This part ends a robot's lift and carries its swivelling fork: 3.4 kN hanging, 500 N m of twist. Coordinates are from the lift's axis.

Above:
- Tube 100/75, twelve M6 on 87.5.
- Four 25 mm rods on a 250 circle, at 45°; four 20 mm rods at (±182, ±172). Each takes M10 from below.
- Swivel gearbox at (0, −300): 90 mm boss, M8 on a 92 square. Its pinion meshes below.
- Chain arm, M8: (204, −350), (204, −393).
- Cable grip, M5: (92, −280), (140, −280).

Below:
- Oil cup, whose 75 mm spigot enters the tube.
- Slewing ring, twelve M12 on 325; 10 mm dowels on that circle at 15° and 195°.
- Stop pawl: M8 pivot (−127.5, −220.8); 10 mm rests (−109.3, −275.8), (−184.2, −232.5).
- Pinion guard, M6: (±64, −360), (±64, −255).

Three lines, up to 12 mm thick, pass through at (34, −104). Yearly: 20.

The gear mesh depends on the distance between slewing ring and gearbox, so both sit on one plate. It is S235, 20 mm thick and 440 x 630 mm. It reaches 215 mm behind the axis and 415 mm in front, where the gearbox, pinion guard and chain arm need the length.

The outline is laser-cut from 25 mm plate, and both faces are milled to leave 20 mm: the slewing ring needs a seat flat within about 0.1 mm, or it binds, and rolled plate is not that flat. Bores and rod sockets are then milled in one set-up, which keeps the eight rods parallel and in place. The sockets are 8 mm deep and leave 12 mm of plate under each rod for its screw to clamp.

Two reamed dowel holes locate the ring. The twist itself passes through the gear teeth to the gearbox; the dowels can only feel the teeth's sideways push on the ring. On its 475 mm pitch circle, with 20° teeth, that is 500 / 0.2375 / cos 20° = 2.24 kN. If one dowel had to take it all, it would see 29 MPa in shear. The screws clamp the ring as well.

The M8 threads go right through the 20 mm plate. A 60 mm port takes the three lines and a grommet.

CAD program (build123d, mm):

```python
"""Wrist plate."""

import math
from build123d import *

STAGE_T = 20
STAGE_R = 20
CORNER = (364, 344)
CORNER_ROD_D = 20
GUIDE_ROD_D = 25
GUIDE_ROD_R = 125
ROD_SOCKET = 8
INNER_TUBE = (100, 75)
GEARBOX_BOSS = (90, 38)
GEARBOX_BOLTS = 92
WRIST_W, WRIST_Y, WRIST_PORT, WRIST_PORT_AT = 440, (-415, 215), 60, (34, -104)
CHAIN_ARM_BOLTS = [(204, -350), (204, -393)]
SLEW_MODULE, SLEW_TEETH, SLEW_PINION = 5, 95, 25
SLEW_INNER_CIRCLE = 325
SLEW_BOLTS = 12
C_DRIVE_Y = -SLEW_MODULE * (SLEW_TEETH + SLEW_PINION) / 2
SLEW_PIN = 10
SLEW_PIN_ANGLE = 15
PAWL_ARM = 60
PAWL_HUB = 26
PAWL_TIP = 16
PAWL_R = 255
PAWL_ANGLE = -120
PAWL_SWING = 35
PAWL_REST = 55
PAWL_TAPER = math.degrees(math.asin((PAWL_HUB - PAWL_TIP) / 2 / PAWL_ARM))
PINION_STANDOFFS = [(x, y) for x in (-64, 64) for y in (-360, -255)]
GRIP_AT = (116, -280)
GRIP_BOLTS = 48
CLEAR = {4: 4.5, 5: 5.5, 6: 6.6, 8: 9, 10: 11, 12: 13.5, 16: 17.5, 20: 24}
HIGH = (Align.CENTER, Align.CENTER, Align.MAX)
UP = (0, 0, 1)
RIGHT = (1, 0, 0)
AWAY = (0, 1, 0)


def grid(w, h, x=0, y=0):
    return [(x + i * w / 2, y + j * h / 2) for i in (-1, 1) for j in (-1, 1)]


def ring(circle, count, start=0, x=0, y=0):
    turns = [math.radians(start + 360 * k / count) for k in range(count)]
    return [(x + circle / 2 * math.cos(t), y + circle / 2 * math.sin(t)) for t in turns]


def polar(r, turn):
    return r * math.cos(math.radians(turn)), r * math.sin(math.radians(turn))


def middle(span):
    return (span[0] + span[1]) / 2


def length(span):
    return span[1] - span[0]


def at(x=0, y=0, z=0, way=UP, along=None):
    """A place whose z points along way and whose x points along."""
    return Plane((x, y, z), x_dir=along or (AWAY if way[0] else RIGHT), z_dir=way).location


def holes(d, points):
    """Round holes in the open sketch."""
    with Locations(*points):
        Circle(d / 2, mode=Mode.SUBTRACT)


def bore(d, depth, places):
    """Flat-bottomed holes in the open part, sunk from each place."""
    with Locations(*places):
        Cylinder(d / 2, depth, align=HIGH, mode=Mode.SUBTRACT)


def on(z, points, way=UP):
    return [at(x, y, z, way) for x, y in points]


CORNERS = grid(*CORNER)
GUIDE_RODS = ring(2 * GUIDE_ROD_R, 4, 45)
GRIP_SCREWS = [(GRIP_AT[0] + s * GRIP_BOLTS / 2, GRIP_AT[1]) for s in (-1, 1)]
INNER_DOWELS = ring(SLEW_INNER_CIRCLE, 2, SLEW_PIN_ANGLE)
PAWL_PIVOT = polar(PAWL_R, PAWL_ANGLE)
PAWL_PINS = [tuple(Vector(PAWL_PIVOT) + Vector(PAWL_REST, s * (PAWL_HUB + SLEW_PIN) / 2).rotate(Axis.Z, PAWL_ANGLE + s * (PAWL_SWING - PAWL_TAPER)))[:2] for s in (-1, 1)]


def tube_screws(tube):
    return ring(sum(tube) / 2, 12)


with BuildPart() as plate:
    with BuildSketch():
        with Locations((0, middle(WRIST_Y))):
            RectangleRounded(WRIST_W, length(WRIST_Y), STAGE_R)
        Circle(INNER_TUBE[1] / 2, mode=Mode.SUBTRACT)
        holes(WRIST_PORT, [WRIST_PORT_AT])
        holes(6, PINION_STANDOFFS)
        holes(5, GRIP_SCREWS)
        holes(CLEAR[6], tube_screws(INNER_TUBE))
        holes(CLEAR[10], GUIDE_RODS + CORNERS)
        holes(CLEAR[12], ring(SLEW_INNER_CIRCLE, SLEW_BOLTS))
        holes(GEARBOX_BOSS[0], [(0, C_DRIVE_Y)])
        holes(8, grid(GEARBOX_BOLTS, GEARBOX_BOLTS, 0, C_DRIVE_Y) + CHAIN_ARM_BOLTS + [PAWL_PIVOT])
        holes(SLEW_PIN, INNER_DOWELS + PAWL_PINS)
    extrude(amount=STAGE_T)
    bore(GUIDE_ROD_D, ROD_SOCKET, on(STAGE_T, GUIDE_RODS))
    bore(CORNER_ROD_D, ROD_SOCKET, on(STAGE_T, CORNERS))

result = plate.part
```
